At the rear end of each of a servo motor's nine stator teeth, a coil of 72 turns of 0.4 mm wire must turn round without touching the iron, and its two ends must reach a circuit board; that makes 180,000 parts a year. From the motor's axis and a seat 0.5 mm off the tooth's end face, which allows for the stack's tolerance, the tooth is 5.2 mm wide from radius 16.05 to 22.8 mm, slot films stand 3 mm out, the board rests 10.5 mm up and has holes for 1 mm terminals 14.95 mm out along the tooth's middle line and 2.65 mm to either side of it, and a tape wrap narrows the space from radius 22.75 mm at the iron to 22.25 mm at the board. A 28 mm disc spins in the bore up to 3 mm past the iron, a 26 mm bearing must pass through at assembly, the circuit carries up to 600 V, and the winding may reach 140 °C.

Insulation, winding guide and terminal carrier can be one moulding. PBT-GF30 V0 is stiff and flame-retardant, though years near 140 °C are close to its limit and need an ageing test.

The wire crosses an arch 4 mm high, which lifts it clear of the 3 mm films. The arch is hollow with 0.9 mm walls, so it cools evenly and does not sink. An inner cheek 8.5 mm high and an outer horn keep the turns in place, and the horn's top, at 10.5 mm, carries the board.

Two terminals are moulded 3 mm deep into the cheek. It is about 2.5 mm thick there, from radius 13.6 mm, which lets the bearing pass. Lower down it starts at radius 15.1 mm to clear the spinning disc. A groove in the cheek leads the start wire up, away from the later layers. Draft of 0.6° lets the mould open straight.

CAD program (FreeCAD, mm):

```python
"""Bobbin. The rear end: its horn carries the connection board, and two terminals are moulded into its cheek."""

import math

import FreeCAD as App
import Part
from FreeCAD import Vector

FRAME = 55
HALF = FRAME / 2
SHOE_R = 16.05
YOKE_R = 21.5
TOOTH_W = 5.2
FILM = 0.18
FILM_PLAY = 0.06
BOBBIN_PLAY, STACK_PLAY = 0.1, 0.3  # along the stack: at its front face, and the mean of both ends
BOBBIN_WALL, BOBBIN_DRAFT, ARCH_H, ARCH_R = 0.9, 0.6, 4, 1  # each end of a coil lies over a moulded arch, 4 high from its seat
CHEEK_R, CHEEK_W, CHEEK_H, HORN_W = 15.1, 9.2, 8.5, 4.6  # the inner cheek, and the outer horn
TERMINAL_D, TERMINAL_L, TERMINAL_IN, TERMINAL_R, TERMINAL_PITCH, TERMINAL_BLOCK_R = 1, 8, 3, 14.95, 5.3, 13.6
WIRE_D = 0.4
WRAP_DS, WRAP_L = (45.5, 44.5), 11  # tape between the end turns and each shield: inside, at the core and at its free edge

SLOT_FROM, SLOT_TO, SLOT_SIDE = SHOE_R + FILM_PLAY, YOKE_R - FILM_PLAY, TOOTH_W / 2 + FILM_PLAY
COIL_TO = SLOT_TO - FILM
BOARD_SEAT = WRAP_L - 2 * STACK_PLAY + BOBBIN_PLAY


def wrap_cone(extra, start=0):
    """What lies within the end wrap, or within its outside; z from this distance off the core."""
    return Part.makeCone((WRAP_DS[0] + extra) / 2, (WRAP_DS[1] + extra) / 2, WRAP_L, Vector(0, 0, -start))


def upright(width, y0, y1, z0, z1):
    """A drafted wall of a bobbin's end."""
    inset = (z1 - z0) * math.tan(math.radians(BOBBIN_DRAFT))
    # a wedge narrows along y: draw it lying down, then stand it up
    wall = Part.makeWedge(
        -width / 2, z0, -y1, -y1 + inset, -width / 2 + inset,
        width / 2, z1, -y0, -y0 - inset, width / 2 - inset,
    )
    wall.rotate(Vector(0, 0, 0), Vector(1, 0, 0), 90)
    return wall


def arch_hollow():
    return upright(2 * (SLOT_SIDE - BOBBIN_WALL), SLOT_FROM, SLOT_TO - BOBBIN_WALL, 0, ARCH_H - BOBBIN_WALL)


def bobbin_end(off_core, horn_h, cheek_from):
    """A hollow arch on the tooth's end, between a cheek and a horn; z points away from the core."""
    arch = upright(2 * SLOT_SIDE, SLOT_FROM - BOBBIN_WALL / 2, SLOT_TO, 0, ARCH_H)
    shoulders = [
        e for e in arch.Edges
        if abs(e.CenterOfMass.z - ARCH_H) < 1e-4 and abs(e.CenterOfMass.x) > SLOT_SIDE / 2
    ]
    arch = arch.makeFillet(ARCH_R, shoulders)
    cheek = upright(CHEEK_W, cheek_from, SLOT_FROM, 0, CHEEK_H)
    horn = upright(HORN_W, COIL_TO, HALF, 0, horn_h).common(wrap_cone(0, off_core))
    return arch.multiFuse([cheek, horn]).removeSplitter().cut(arch_hollow())


def disc_room():
    """Under the terminals the cheek is thin, and clears the balancing disc."""
    return upright(2 * CHEEK_W, 0, CHEEK_R, 0, CHEEK_H - TERMINAL_IN - 1)


def bobbin_terminals():
    terminal = make_terminal_pin()
    return [
        terminal.translated(Vector(side * TERMINAL_PITCH / 2, TERMINAL_R, CHEEK_H - TERMINAL_IN))
        for side in (1, -1)
    ]


def plain_pin(d, length):
    rod = Part.makeCylinder(d / 2, length)
    return rod.makeChamfer(0.2, [e for e in rod.Edges if isinstance(e.Curve, Part.Circle)])


def make_terminal_pin():
    """The plastic keys into its waist."""
    waist = ring(0.7 * TERMINAL_D, 2 * TERMINAL_D, TERMINAL_IN / 3)
    return plain_pin(TERMINAL_D, TERMINAL_L).cut(waist.translated(Vector(0, 0, TERMINAL_IN / 3)))


def ring(bore, outside, length):
    return Part.makeCylinder(outside / 2, length).cut(Part.makeCylinder(bore / 2, length))


bobbin = bobbin_end(WRAP_L - BOARD_SEAT, BOARD_SEAT, TERMINAL_BLOCK_R)
bobbin = bobbin.cut(disc_room())
for pin in bobbin_terminals():
    bobbin = bobbin.cut(pin)
# the start wire rises in this groove, clear of the later layers
groove = Part.makeBox(2.5 * WIRE_D, 2 * WIRE_D, CHEEK_H, Vector(-1.25 * WIRE_D, SLOT_FROM - WIRE_D, ARCH_H))
bobbin = bobbin.cut(groove)

result = bobbin.removeSplitter()
Part.show(result)
```
